Design the lid over a pool robot's filter. It opens by 100° by hand, and one finger frees it.

Datum: middle of the hinge axis; y forward, z up; mm.
- Hinge: each side has four cradles 3.2 thick, starting at x = 60, 68, 76, 84, with slots 5.4 wide, open upward. The deck covers the axis beyond x = 59.4 to 87.8.
- Stop: an upright face at y = 6, top at z = -6.8.
- Deck opening: half width 114.8, y = 9.7 to 161.8, its corners rounded by 22 behind and 27.8 in front; then half width 55.8 to y = 189.8. That last edge is a plate from z = -4.2 to -1.7, with a notch 12.8 wide.
- Flush with the deck: z = 18 in the middle, 7 at the sides.
- Basket rim: z = -16.7, reaching 7 beyond a rectangle of 210 x 130, y = 22 to 152, with corners rounded by 20. A folded wire stands up to 4.5 outside that rectangle.
- Suction below: 0.07 bar, about 250 N in all.
- Trapped air must escape. Sun, pool water. 10,000 yearly.

About 250 N of suction would bend a flat lid held only at its edges. A wall under it therefore stands on the basket's rim, 5 to 6.5 mm outside the rectangle, just clear of the wire. Over some 1,000 mm² of foot that is 0.25 MPa. A 3 mm slit in its front lets air out.

The lid is moulded in ASA for the sun, 2.5 mm thick, and follows the deck.

On each side three arms, 4 mm thick, sit between the cradles on a 5 mm pin. The pin drops into the open slots, and its ends reach 3 mm under the deck, which then keeps it in. Ribs carry the arms into the lid. Each arm's heel meets the upright stop at 100°.

The latch is a moulded leaf, 24 mm wide and about 1.5 mm thick. Two barbs hook 1.2 mm under the deck's plate. A proud pad between them overhangs, so the finger that pushes the leaf back also lifts the lid. I estimate 15 N, to be tested.

The part in CadQuery (millimetres):

```python
"""Filter lid. Here y points rearward, and the middle of the hinge axis is at y = 145, z = 247.2."""

import math
import cadquery as cq

WALL = 2.5
SEAM = 0.4
DRAFT = 0.7
LEAST_DRAFT = 0.55
SIDE = ((100, 152), (243, 147))
BOW = ((100, -210), (243, -164))
STERN = ((155, 203), (243, 156))
BOW_R, STERN_R = 63, 58
SHELL_TOP = 228
CROWN_TOP, CROWN_R, CROWN_FLAT, CROWN_TILT = 265.5, 90, (88, -101, 104), -0.7  # flat: half width, front, rear
SHOULDER_Z = 256.5
SHOULDER_BLEND = 20
SCOOP = [(74, 190), (67, 60), (62, -30), (61, -70), (70, -104), (100, -126), (170, -150)]
LID_HALF, LID_FRONT, LID_BACK, TONGUE_HALF, TONGUE_FRONT = 114, -16, 133, 55, -44
SLOT_FLOOR = 243
HINGE, PIN_D, LID_OPEN, HEEL = (145, 247.2), 5, 100, 6  # heel: its face's distance from the pin
KNUCKLE_X, ARM_T, CRADLE_T = 60, 4, 3.2  # four cradles and three arms on each side
CRADLES = [KNUCKLE_X + k * (ARM_T + CRADLE_T + 2 * SEAM) for k in range(4)]
ARMS, KNUCKLE_END = [x + CRADLE_T + SEAM for x in CRADLES[:-1]], CRADLES[-1] + CRADLE_T
LATCH_HALF, PAD_HALF, VENT_W = 12, 5.8, 3
BASKET_HALF = 105
BASKET_Y = (-7, 123)
BASKET_R = 20
LID_WALL = (5, 6.5)


def tan(degrees):
    return math.tan(math.radians(degrees))


def along(line, at):
    (a, u), (b, v) = line
    return u + (v - u) * (at - a) / (b - a)


def block(x0, x1, y0, y1, z0, z1):
    return cq.Workplane(origin=(x0, y0, z0)).box(x1 - x0, y1 - y0, z1 - z0, centered=False)


def ruled(*outlines):
    return cq.Workplane(obj=cq.Solid.makeLoft([outline.val() for outline in outlines], True))


def rib(x0, x1, y0, y1, z0, z1, draft=DRAFT, plane="XY"):
    """A rectangle drawn from z0 to z1 of the plane, narrowing on its way."""
    width, depth, loss = x1 - x0, y1 - y0, 2 * abs(z1 - z0) * tan(draft)
    return (
        cq.Workplane(plane)
        .workplane(offset=z0)
        .center((x0 + x1) / 2, (y0 + y1) / 2)
        .rect(width, depth)
        .workplane(offset=z1 - z0)
        .rect(width - loss, depth - loss)
        .loft(ruled=True)
    )


def across(points, x0, x1):
    """A side view of (y, z), drawn across the robot."""
    return cq.Workplane("YZ", origin=(x0, 0, 0)).polyline(points).close().extrude(x1 - x0)


def ring(z, half, y0, y1, r0, r1):
    """A rounded rectangle, with its own radii at the front and the back."""
    return (
        cq.Workplane(origin=(0, 0, z))
        .moveTo(r0 - half, y0)
        .lineTo(half - r0, y0)
        .tangentArcPoint((half, y0 + r0), relative=False)
        .lineTo(half, y1 - r1)
        .tangentArcPoint((half - r1, y1), relative=False)
        .lineTo(r1 - half, y1)
        .tangentArcPoint((-half, y1 - r1), relative=False)
        .lineTo(-half, y0 + r0)
        .tangentArcPoint((r0 - half, y0), relative=False)
        .close()
    )


def tray(z0, z1, half, y0, y1, r, off=0.0, draft=DRAFT):
    """A rounded box of the given plan at z0, grown by off, that narrows toward z1."""
    ends = ((z0, off), (z1, off - abs(z1 - z0) * tan(draft)))
    return ruled(*(ring(z, half + o, y0 - o, y1 + o, r + o, r + o) for z, o in ends))


def plan(z, off=0.0):
    return ring(z, along(SIDE, z) + off, along(BOW, z) - 1.05 * off, along(STERN, z) + 1.13 * off, BOW_R + off, STERN_R + off)


def skin(z0, z1, off=0.0):
    """The body between two heights, grown by off."""
    return ruled(plan(z0, off), plan(z1, off))


def shoulder(depth):
    """The hollow on one side of the deck's spine."""
    def outline(z, out):
        shift = ((1, 0), (1, 0), (1, 0), (1, 0), (0.85, 0.5), (0.5, 0.85), (0, 1))
        points = [(x - out * a - 65, y - out * b) for (x, y), (a, b) in zip(SCOOP, shift)]
        plane = cq.Plane(origin=(65, 0, z - depth), xDir=(1, 0, -0.04), normal=(0.04, -tan(CROWN_TILT), 1))
        return cq.Workplane(plane).spline(points).lineTo(SCOOP[-1][0] - 65, SCOOP[0][1]).close()

    hollow = ruled(outline(SHOULDER_Z, 0.25 * depth), outline(SHOULDER_Z + 15, 25 + 0.25 * depth))
    return hollow.edges(cq.selectors.NearestToPointSelector((75, 0, SHOULDER_Z - depth))).fillet(SHOULDER_BLEND + depth)


def deck_body(depth):
    """Deck and lid as one solid, depth inside the outer face."""
    (half, y0, y1), r = CROWN_FLAT, CROWN_R - depth
    crown = (
        block(-half - r, half + r, y0 - r, y1 + r, -2 * r, 0)
        .edges("not <Z")
        .fillet(r)
        .rotate((0, 0, 0), (1, 0, 0), CROWN_TILT)
        .translate((0, 0, CROWN_TOP - depth))
    )
    hollow = shoulder(depth)
    return skin(SHELL_TOP + SEAM - depth, 275, -depth).intersect(crown).cut(hollow).cut(hollow.mirror("YZ"))


deck, deck_06, deck_12 = deck_body(0), deck_body(0.6), deck_body(1.2)
deck_skin = deck.cut(deck_body(WALL))


def heel_face(run):
    """A point of the heel's lower face, which stands upright against its stop when the lid is open."""
    out, way = math.radians(LID_OPEN - 180), math.radians(LID_OPEN - 90)
    return (
        HINGE[0] + HEEL * math.cos(out) + run * math.cos(way),
        HINGE[1] + HEEL * math.sin(out) + run * math.sin(way),
    )


ARM_PARTING = [(LID_BACK, HINGE[1] + 6), (HINGE[0] - 4, HINGE[1])]


def arm_draft(x):
    """An arm's thickness: fullest along the parting, which slopes down from the lid to the pin."""
    (y0, z0), (y1, z1) = ARM_PARTING
    planes = [cq.Plane(origin=(0, y1, z1), xDir=(1, 0, 0), normal=way) for way in ((0, z0 - z1, y1 - y0), (0, 0, 1))]
    spread = 30 * tan(DRAFT)
    up, down = (
        [rib(x - spread, x + ARM_T + spread, -40, 40, -30 * way, 30 * way, DRAFT, plane) for plane in planes]
        for way in (1, -1)
    )
    return up[0].union(up[1]).intersect(down[0]).intersect(down[1])


def knuckle():
    """Three arms on one pin, whose ends lie under the deck; ribs carry the arms on into the lid."""
    front, low = BASKET_Y[1] + sum(LID_WALL) / 2, heel_face(0)[1]
    arm = across([(front, low), heel_face(0), heel_face(12), (heel_face(12)[0], 265), (front, 265)], 0, 100).intersect(deck_06)
    taper = across([(10, 254), (front + 0.3, low - 4), (front + 0.3, 266), (10, 266)], 0, 100)
    arms = (
        cq.Workplane("YZ", origin=(KNUCKLE_X - 3.6, *HINGE))
        .circle(PIN_D / 2)
        .extrude(KNUCKLE_END - KNUCKLE_X + 7.2)
    )
    for x in ARMS:
        arms = arms.union(arm.intersect(arm_draft(x)))
        stem = rib(x + 1, x + ARM_T - 1, 0, front + 2, 260, low - 5, LEAST_DRAFT)
        arms = arms.union(stem.intersect(taper).intersect(deck_12))
    return arms


def latch():
    """A leaf with a barb at each side. The pad between them stands proud and overhangs: a finger's push of 15 N frees the barbs, and lifts the lid."""
    def outline(points):
        return [(TONGUE_FRONT + y, SLOT_FLOOR + z) for y, z in points]

    leaf, barb = [(0, 22), (-0.3, -6), (1.1, -6), (1.55, 22)], [(0.5, -0.2), (-2, -0.2), (-2, -1.2), (-0.2, -5.9), (0.5, -5.9)]
    pad = [(0.5, -6), (-0.35, -6), (-0.45, 3.9), (-1.8, 4.5), (-3.8, 8.5), (-3.7, 9.5), (0.5, 10)]
    return (
        across(outline(leaf), -LATCH_HALF, LATCH_HALF)
        .union(across(outline(pad), -PAD_HALF, PAD_HALF))
        .union(across(outline(barb), PAD_HALF + 1, LATCH_HALF))
        .union(across(outline(barb), -LATCH_HALF, -PAD_HALF - 1))
    )


rim, (inner, outer) = SHELL_TOP + WALL, LID_WALL
wall = tray(rim, 270, BASKET_HALF, *BASKET_Y, BASKET_R, off=outer, draft=-LEAST_DRAFT).cut(
    tray(rim - 1, 271, BASKET_HALF, *BASKET_Y, BASKET_R, off=inner, draft=LEAST_DRAFT)
)
vent = rib(-VENT_W / 2, VENT_W / 2, LID_FRONT, BASKET_Y[0], rim - 1, 271)

lid_outline = (
    ring(235, LID_HALF, LID_FRONT, LID_BACK, 27, 22)
    .extrude(40)
    .union(block(-TONGUE_HALF, TONGUE_HALF, TONGUE_FRONT, 0, 235, 275))
)
groove = deck.cut(deck_06).intersect(
    block(-TONGUE_HALF - 1, TONGUE_HALF + 1, LID_FRONT - 1.1, LID_FRONT - 0.1, 250, 270)
)
lid = deck_skin.intersect(lid_outline).cut(groove)

# A wall that shuts on the basket's rim, with a slit that lets the air out at its highest point; the hinges and the latch
lid = lid.union(wall.cut(vent).intersect(deck_12))
arms = knuckle()
lid = lid.union(arms).union(arms.mirror("YZ")).union(latch())

result = lid
```
